A rope-hung counterweight slides on two upright 20 mm bright steel rods. It needs four plain bushes, which makes 240 a year.

Each bush sits in a 25 mm H7 hole, two in a 25 mm plate at the bottom and two in a 20 mm plate at the top. The bottom pair goes in from below, the top pair from above. The ropes carry the weight, so a pair of bushes sees only up to 60 N sideways. Travel is 850 mm at about 0.2 m/s, a few times a day, with grease.

The rods are 208 mm apart and may bow by a few millimetres, and the weight must never bind. At its lowest point, the bottom plate stops 3 mm above a rubber buffer round the rod. In the top plate, the metal around the hole reaches 18 mm from the rod's centre.

Binding is the risk here, not wear. Even with all 60 N on one bush, the pressure on 20 × 20 mm is only 0.15 MPa. So the bore is 20.5 mm, 0.5 mm over the rod, which takes up errors in spacing and lets the rod bow. The ropes locate the weight, so that play does no harm.

Phosphor bronze is at its best on hardened steel, but at so low a pressure, and only a few times a day, it runs well enough on these soft rods if they are kept greased. I turn the bush from bar. Its body is 25.06 mm across, a press fit in the 25 mm hole, and 20 mm long, so the same bush suits both plates.

A 30 mm flange stops it at the right depth and stays within the metal of the top plate. It is 2.5 mm thick, which leaves 0.5 mm over the buffer when the weight is right down. The bore is chamfered by 1 mm at the flange, the end that meets the rod first for the bottom pair.

The model, in build123d:

```python
"""Guide bush. Flange on z = 0, under the bottom plate and on top of the top plate, which is YOKE_T thick; 0.06 tight, and greased."""

import functools
import math
from build123d import *

GUIDE_D = 20
BUSH_D = 25
YOKE_T = 20
PITCH = {4: 0.7, 5: 0.8, 6: 1, 8: 1.25, 10: 1.5, 12: 1.75, 16: 2}
TAP_DRILL = {4: 3.3, 5: 4.2, 6: 5, 8: 6.8, 10: 8.5, 12: 10.2, 16: 14}


def drill_depth(h):
    """How deep the drill's full diameter goes: a blind thread has three pitches of run-out."""
    return h.depth + (3 * PITCH[h.d] if h.blind and h.kind == "tap" else 0)


@functools.cache
def hole_tool(h):
    """What one hole takes away, from z = 0 along +z."""
    r = h.d / 2
    mouth = [(h.recess[0] / 2, 0), (h.recess[0] / 2, h.recess[1]), (r, h.recess[1])] if h.recess else [(h.sink / 2, 0), (r, h.sink / 2 - r)] if h.sink else [(r, 0)]
    core = TAP_DRILL[h.d] / 2 if h.kind == "tap" else r
    run_out = [(core, h.depth), (core, drill_depth(h))] if h.blind and h.kind == "tap" else []
    tip = drill_depth(h) + (core / math.tan(math.radians(59)) if h.blind else 0)
    return Solid.revolve(Plane.XZ * outline([(0, 0), *mouth, (r, h.depth), *run_out, (0, tip)]), 360, Axis.Z)


def cut_holes(holes):
    add([hole_tool(h._replace(at=None, way=None)).moved(Plane(h.at, z_dir=h.way).location) for h in holes], mode=Mode.SUBTRACT)


def outline(corners):
    """A face through corners (a, b), or (a, b, radius) where the corner is rounded."""
    spots, runs = [Vector(c[0], c[1]) for c in corners], []
    for k, (corner, p) in enumerate(zip(corners, spots)):
        if len(corner) < 3:
            runs.append((p,))
            continue
        back, on = (spots[k - 1] - p).normalized(), (spots[(k + 1) % len(spots)] - p).normalized()
        half = math.radians(back.get_angle(on)) / 2
        leg, rise = corner[2] / math.tan(half), corner[2] / math.sin(half) - corner[2]
        runs.append((p + back * leg, p + (back + on).normalized() * rise, p + on * leg))
    edges = [Edge.make_three_point_arc(*run) for run in runs if len(run) == 3]
    edges += [Edge.make_line(a[-1], b[0]) for a, b in zip(runs, runs[1:] + runs[:1]) if (a[-1] - b[0]).length > 1e-6]
    face = Face(Wire(edges))
    return face if face.normal_at().Z > 0 else -face


def turned(profile, holes=()):
    """A round piece about z, from its half section (radius, z)."""
    with BuildPart() as piece:
        revolve(Plane.XZ * outline(profile), Axis.Z)
        if holes:
            cut_holes(holes)
    return piece.part


bore, r = GUIDE_D / 2 + 0.25, BUSH_D / 2 + 0.03

result = turned([(bore, -YOKE_T), (r - 0.5, -YOKE_T), (r, 0.5 - YOKE_T), (r, 0), (15, 0), (15, 2.5), (bore + 1, 2.5), (bore, 1.5)])
```
